This is the stiff panel in the top of a lens case's lid. Other kit gets piled on the lid, up to 50 N spread over it, and none of that may reach the lenses.

Take the panel's underside as zero. It rests on an oval ring of 33.2 mm inner and 34.2 mm outer radius, with end centres 55 mm apart. Round its edge the lid's leather side bulges to an inner radius of about 34.7 mm, and needs backing there. The leather is then turned over the panel's top and glued, with a cover beside it. Below, a 0.5 mm felt pad is glued on, and the lens unit's top is 2 mm below zero. The lid may get damp in drizzle. We need 5,000 a year.

Sag decides this panel: 1.5 mm is free between pad and lenses. I take 2 mm millboard. As a simple beam across the 66.4 mm opening, 121 mm wide and with a modulus of 2,000 N/mm², it sags about 1.2 mm under 50 N. The leather glued on top adds stiffness that this leaves out. Board of 1.5 mm would sag 2.8 mm by the same sum and press on the lenses. Damp board is softer, so the load test should include a damp lid.

The outline is an oval of 34.7 mm radius, 124.4 x 69.4 mm. It overhangs the ring by 0.5 mm, which fills the bulge in the leather and backs the rim. Flat, with no holes, it needs only one stroke of a steel-rule die, and both faces are free for glue.

The model, in CadQuery:

```python
"""Lid board."""

import cadquery as cq

SPAN = 55
RADIUS = 35
HIDE = 1.5
SPLIT_HIDE = 1
CARD, BOARD = 1, 2  # millboard
NECK_PLAY = 0.7
CORE_R = RADIUS - HIDE
BORE_R = CORE_R - CARD
LID_BORE_R = BORE_R + NECK_PLAY
LID_CORE_R = LID_BORE_R + SPLIT_HIDE
BOARD_OVERHANG = 0.5
r = LID_CORE_R + BOARD_OVERHANG
thick = BOARD
z = 0

panel = (
    cq.Workplane("XY", origin=(0, 0, z))
    .slot2D(SPAN + 2 * r, 2 * r)
    .extrude(thick)
)

result = panel
```
